Four nozzles stand 24 mm apart on a placing head, and each needs a carriage that moves 20 mm down from rest. Measure forward (y) and up (z) from the middle of its guide block's face, which has M3 threads at x ±7.5, z ±5. A nozzle motor 20.3 mm square stands on the carriage at y 24, z -56, with a 15 mm pilot and M2 threads on a 16 mm square; its hose joint reaches z 6. A belt 6 mm wide and 1.4 thick runs upright at x 6.1 to 7.5, y -0.5 to 5.5, and returns at x -7.5 to -6.1. It passes a 16 mm idler fixed at z 30, whose screw head ends at y 11, and a 16 mm pulley at z 82 or higher. A lifting spring hooks on at x 3.5, z 45. An inductive home sensor with a range of 2.5 mm on steel and aluminium faces forward at x 0, y -2, z 63 and must see the carriage at rest. Peak belt force is 60 N; 800 carriages a year.

The belt has to be gripped above a fixed idler that stands in the way, so the carriage reaches round it. From a 5 mm back wall on the guide block, a bridge runs forward, a 6 mm finger rises 1 mm in front of the idler's screw head, and a hook at the top comes back to the belt. With the carriage fully down, the hook still clears the idler by 3 mm. It stops 3 mm short of the belt's returning run, and its back face passes the home sensor at 1 mm.

The hook's belt pocket is 1.1 mm deep for a 1.4 mm belt, so a clamp plate on two M3 screws squeezes it by 0.3 mm. A third M3 hole takes the spring's post.

The motor stands on a 4 mm floor with a 15.1 mm pilot hole. At 60 N the floor sees about 20 MPa at the wall. Milling it in one piece from 6061-T6, mostly as one side profile 21 mm wide, leaves 3 mm to the next carriage.

The model, in build123d:

```python
"""Z carriage. The middle of the guide block's face is at (0, -42, 530); forward is -y, and x runs right as seen from the front."""

from itertools import product as cross
from build123d import *

UP, DOWN, RIGHT, LEFT, BACK, FRONT = (Vector(v) for v in ((0, 0, 1), (0, 0, -1), (1, 0, 0), (-1, 0, 0), (0, 1, 0), (0, -1, 0)))
CUT = Mode.SUBTRACT


def grid(xs, ys, zs):
    """Every point with one of these x, y and z."""
    return [Vector(p) for p in cross(*(v if isinstance(v, (tuple, list)) else (v,) for v in (xs, ys, zs)))]


def pm(half, middle=0):
    return (middle - half, middle + half)


def shifted(points, by):
    return [p + Vector(by) for p in points]


CLEAR = {2: 2.2, 3: 3.4, 4: 4.5, 5: 5.5, 6: 6.6, 8: 9}
X_GUIDE_HEIGHT = 24
HEAD_Y = (-X_GUIDE_HEIGHT - 8, -X_GUIDE_HEIGHT)
NOZZLE_Y = -66
Z_BLOCK_Z = 530
Z_GUIDE_HEIGHT = 10
Z_BLOCK_HOLES = grid(pm(7.5), pm(5), 0)
GT2_D = 12.2
GT2_BELT = (6, 1.4)
GT2_BELT_AT = 8.5
CARRIAGE_FLOOR, FINGER_Y, FINGER_Z = (470, 474), (-60, -54), (541, 601)
BELT_SQUEEZE = 0.3
CLAMP_SCREWS, SPRING_X, SPRING_Z = grid(GT2_D / 2 + GT2_BELT[1] - BELT_SQUEEZE, sum(FINGER_Y) / 2, (587, 596)), 3.5, 575
R_MOTOR_SCREWS = grid(pm(8), pm(8), 0)  # NEMA 8


def seat(at, z=UP, x=None):
    """A place with its z along the given way."""
    return Location(Plane(origin=at, x_dir=x if x is not None else BACK if abs(Vector(z).X) > 0.9 else RIGHT, z_dir=z))


def placed(place, points):
    return [(place * Pos(p)).position for p in points]


def block(xs, ys, zs, mode=Mode.ADD):
    with Locations(Vector(sum(xs), sum(ys), sum(zs)) / 2):
        Box(*(abs(b - a) for a, b in (xs, ys, zs)), mode=mode)


def rods(points, way, d, length, mode=Mode.ADD):
    with Locations(*[seat(p, way) for p in points]):
        Cylinder(d / 2, length, align=(Align.CENTER, Align.CENTER, Align.MIN), mode=mode)


def holes(points, way, d, depth):
    rods(points, way, d, depth, CUT)


def outline(corners):
    """A polygon of (u, v) or (u, v, corner radius)."""
    with BuildSketch() as sketch:
        Polygon(*[c[:2] for c in corners], align=None)
        for u, v, *radius in corners:
            if radius and radius[0]:
                fillet(sketch.vertices().sort_by_distance((u, v, 0))[0], radius[0])
    return sketch.sketch


def sweep_along(axis, span, sketch, mode=Mode.ADD):
    """Extrudes a sketch drawn in (y, z), (x, z) or (x, y) along x, y or z."""
    plane, way = {"x": (Plane.YZ, RIGHT), "y": (Plane.XZ, BACK), "z": (Plane.XY, UP)}[axis]
    extrude(Pos(way * min(span)) * (plane * sketch), abs(span[1] - span[0]), dir=way, mode=mode)


def prism(axis, span, corners, mode=Mode.ADD):
    sweep_along(axis, span, outline(corners), mode)


back, (floor_low, floor_top), (finger_front, finger_rear), (bridge, top) = HEAD_Y[0] - Z_GUIDE_HEIGHT, CARRIAGE_FLOOR, FINGER_Y, FINGER_Z
wall, belt_x, belt_front = back - 5, GT2_D / 2, HEAD_Y[0] - 1 - GT2_BELT_AT - GT2_BELT[0] - 0.5
with BuildPart() as part:
    prism("x", pm(10.5), [(back, floor_low), (back, bridge + 6), (finger_rear, bridge + 6, 3), (finger_rear, top - 10, 3), (back + 1, top - 10), (back + 1, top), (finger_front, top),
                          (finger_front, bridge), (wall, bridge, 3), (wall, floor_top, 3), (NOZZLE_Y - 10.5, floor_top), (NOZZLE_Y - 10.5, floor_low)])
    block((-10.5, -3), (finger_front, back + 1), (bridge + 10, top), CUT)
    block((CLAMP_SCREWS[0].X, 10.5), (finger_front, back + 1), (bridge + 10, top), CUT)
    block((belt_x, 10.5), (belt_front, back + 1), (top - 14, top), CUT)
    holes(placed(seat((0, back, Z_BLOCK_Z), FRONT), Z_BLOCK_HOLES), FRONT, CLEAR[3], 5)
    holes([(0, NOZZLE_Y, floor_top)], DOWN, 15.1, floor_top - floor_low)
    holes(shifted(R_MOTOR_SCREWS, (0, NOZZLE_Y, floor_low)), UP, CLEAR[2], floor_top - floor_low)
    holes(CLAMP_SCREWS, LEFT, 3, 10.5)
    holes([(SPRING_X, finger_front, SPRING_Z)], BACK, 3, finger_rear - finger_front)

result = part.part
```
